We need a plate that stops an adjusting bolt from turning in service. The M5 × 0.8 bolt runs through a tapped cheek, then across an open slot, in an aluminium end block. Your plate sits on the bolt in that slot.

Measured from the bolt's axis, the slot is 5.5 mm wide along the bolt, its floor is 4 mm below, and tooling passes 3.5 mm above. The block is 19 mm wide. Two M2.5 × 8 screws come through the outer cheek, 6 mm to either side of the bolt and level with it. Their tips reach 4.3 mm into the slot. Each is tightened to 0.1 N m, about 200 N, and pulls away from the tapped cheek.

With the screws slack, the bolt must turn freely by key. It sees knocks of 200 N along its axis. Volume: 3,000 a year.

The plate works as a jam nut: the two screws pull it outward, and its thread loads the bolt against the cheek's thread. It is laser-cut from 3.42 mm stainless 420, then drilled and tapped M5 in the middle and M2.5 at ±6 mm. The slot leaves 2.08 mm of free length, more than one 0.8 mm pitch, so the plate can always find its place on the bolt's thread.

The weak section is beside the M5 hole, where 6.4 - 5 = 1.4 mm of width remains. With the bolt's reaction spread round the thread, bending is 200 × (6 - 1.4) = 920 N mm. On 1.4 × 3.42² / 6 = 2.73 mm³ that is about 340 MPa. I harden the plate so that it springs back when the screws are released. At 6.4 mm high it clears the slot's floor by 0.8 mm.

The part in FreeCAD (millimetres):

```python
"""Lock plate."""

import FreeCAD as App
import Part
from FreeCAD import Vector

TOWER_W = 19
LOCK_X = 6
LOCK_M = 2.5
BOLT_M = 5
LOCK_T = 3.42
LOCK_H = 6.4
LOCK_R = 1.5


def both_sides(half):
    """A section's corners from those of its right half."""
    return [*half, *((-x, z) for x, z in reversed(half))]


plate = Part.makeBox(TOWER_W, LOCK_H, LOCK_T, Vector(-TOWER_W / 2, -LOCK_H / 2, 0))
corners = [e for e in plate.Edges if e.BoundBox.ZLength > LOCK_T / 2]
plate = plate.makeFillet(LOCK_R, corners)

holes = [Part.makeCylinder(BOLT_M / 2, LOCK_T)]
for x, y in both_sides([(LOCK_X, 0)]):
    holes.append(Part.makeCylinder(LOCK_M / 2, LOCK_T, Vector(x, y, 0)))
plate = plate.cut(holes)

result = plate
Part.show(result)
```
